Please design the member that joins the robot's ankle to the force sensor over its sole.

Datum is the ankle's roll axis, which runs fore and aft, and the point on it above the sensor's centre. The sensor's top face is 64 mm below the axis. It is 80 mm in diameter, with four M6 threads on a 56 mm circle, at 45° to the axis. Two upright plates, 10 mm thick, hang from the ankle and stand against the ends of your part: the driven one 96 mm ahead of the datum, the other 69 mm behind. Each is held by two M6 screws 28 mm apart and located by two 5 mm dowels 52 mm apart, all 58 mm below the axis.

Worst case, the robot's 1,250 N rests on the toe tip, 150 mm ahead, while the roll drive puts 147 N m into the front upright. We need four a year.

Bending from the toe and twist from the roll drive meet in the stretch between sensor and front upright. With supports at the two uprights, a load on the toe presses on the front one with about 1,250 × 224 / 175 = 1.6 kN.

I mill a flat bar from 7075, 165 mm long, 64 wide and 12 thick. A window of 32 by 34 mm saves weight in that front stretch and leaves two strips of 16 mm. Beside it bending makes about 120 MPa. The drive's torque loads the strips in opposite directions with 147 / 0.048 = 3.1 kN, which adds some 135 MPa. Together that is about half the yield strength.

The sensor's screws are sunk 6 mm. Each end has two M6 threads 11 mm deep, and dowel holes that hold their pins tight. The pins take the shear, so the uprights can't creep under the changing load of each step.

The model, in OpenSCAD:

```openscad
// Foot bar. The origin lies on its top face, 52 mm below the datum; y points ahead and z up. The end named front is the one behind, and ANKLE_REAR is the one ahead.

$fn = 96;

eps = 0.01;

// M6 screws
THREAD = 6;
CLEAR = 6.6;
HEAD = 10;
PITCH = 1;

PRESS = 0.02;
// hardened pins take the shear where an upright meets the bar
DOWEL = 5;
DOWEL_HOLE = 8;
REDUCER_LENGTH = 27;
PLATE = 10;
IDLE_GAP = 1;
TWIST_H = 37;
TWIST = TWIST_H + PLATE + REDUCER_LENGTH;
ANKLE_FLANGE = 22;
ANKLE_NOSE = 68;
ANKLE_REAR = ANKLE_FLANGE + TWIST;
FOOT_PCD = 56;
BAR_HALF = 32;
BAR_T = 12;
BAR_SCREWS = [-14, 14];
BAR_DOWELS = [-26, 26];

function ring(pcd, count, start = 0) =
    [for (k = [0 : count - 1])
        let (angle = start + 360 * k / count)
        pcd / 2 * [cos(angle), sin(angle)]];

FOOT_HOLES = ring(FOOT_PCD, 4, 45);

front = -ANKLE_NOSE - IDLE_GAP;

module oblong(x0, x1, y0, y1, r) {
    offset(r = r) offset(delta = -r)
        translate([x0, y0]) square([x1 - x0, y1 - y0]);
}

module block(x0, x1, y0, y1, z0, z1) {
    translate([x0, y0, z0]) cube([x1 - x0, y1 - y0, z1 - z0]);
}

// Holes down from a face.
module holes(points, d, depth) {
    for (p = points)
        translate([p[0], p[1], -depth]) cylinder(d = d, h = depth + eps);
}

// Clearance holes, counterbored by sunk.
module screw_holes(points, depth, sunk) {
    holes(points, CLEAR, depth);
    holes(points, HEAD + 1, sunk);
}

// Blind threads, drilled three pitches deeper.
module tapped_holes(points, depth) {
    holes(points, THREAD, depth + 3 * PITCH);
}

// Reamed: tight in the bar.
module dowel_holes(points) {
    holes(points, DOWEL - PRESS, DOWEL_HOLE);
}

module end_holes() {
    tapped_holes([for (x = BAR_SCREWS) [x, 0]], 11);
    dowel_holes([for (x = BAR_DOWELS) [x, 0]]);
}

difference() {
    block(-BAR_HALF, BAR_HALF, front, ANKLE_REAR, -BAR_T, 0);

    translate([0, 0, -BAR_T - eps])
        linear_extrude(BAR_T + 2 * eps)
            oblong(-16, 16, 42, ANKLE_REAR - 20, 8);

    screw_holes(FOOT_HOLES, BAR_T + eps, 6);

    translate([0, front, -BAR_T / 2]) rotate([90, 0, 0]) end_holes();
    translate([0, ANKLE_REAR, -BAR_T / 2]) rotate([-90, 0, 0]) end_holes();
}
```
